- Carries a servo motor's ratings for its whole life, and covers a filled 2 mm hole in the housing.
- Seat: the housing's top, a flat 48 mm wide and 73.5 mm long, with its long edges rounded to 0.5 mm, crossed lengthwise by cooling grooves.
- Datum: the flat's front edge and centre line. Four holes for 1.4 mm drive pins form a rectangle 66 mm long and 30 mm wide, centred 36 mm back and 7 mm to one side.
- Pin heads: 2.4 mm across. Pins are 3 mm long, in holes 3.2 mm deep.
- The hole to cover lies on the centre line, 40 mm back.
- Hosed down, oily, up to about 120 °C.
- 1,000 a year.

Water, oil and heat rule out a glued label, so this is a metal plate held by the pins. Sheet 5052-H32 resists the water. At 0.5 mm it lies flat across the grooves and leaves 2.5 mm of each pin in the housing.

The plate is 71 x 34 mm. That puts 2.5 and 2 mm between the pin centres and the edges, so each 2.4 mm head sits wholly on metal. In place, one long edge reaches the full width of the flat, so it overhangs the rounding there by 0.5 mm, and the ends stay 0.5 and 2 mm inside the flat. The other side extends 10 mm past the centre line and covers the filled hole.

Holes are 1.6 mm, which gives the pins 0.2 mm of play for drilling errors. A middle pair is spare. Laser cutting makes the outline and holes in one pass without a die, and tumbling takes off the burrs. Corners have a 1 mm radius.

A blank plate would carry no ratings, and printed ones could wear off under oil and hosing. So a marking laser engraves them 0.1 mm deep, which leaves 0.4 mm of sheet: 230 V, 1.95 A, 1.5 N m, 4.87 N m peak, 4,000 rpm, IP66, class F. The letters are 2.5 mm high and keep to the middle 60 x 30 mm, clear of the pin heads. They are engraved after tumbling, which would blur them, and before the plate is pinned on. The program leaves the lettering to the engraver's artwork.

CAD program (CadQuery, mm):

```python
"""Nameplate. The origin is the middle of its underside, 36 mm behind the flat's front edge and 7 mm off its centre line; x runs along the motor."""

import cadquery as cq

PLATE_L, PLATE_W, PLATE_T, PLATE_R = 71, 34, 0.5, 1
PLATE_PINS, PLATE_HOLE = (66, 30), 1.6

result = (
    cq.Workplane("XY")
    .rect(PLATE_L, PLATE_W)
    .extrude(PLATE_T)  # drawn without the ratings, which are engraved 0.1 deep in its top
    .edges("|Z")
    .fillet(PLATE_R)
    .faces(">Z")
    .workplane(origin=(0, 0, PLATE_T))
    .rarray(PLATE_PINS[0], PLATE_PINS[1] / 2, 2, 3)  # the middle pair is spare
    .hole(PLATE_HOLE)
)
```
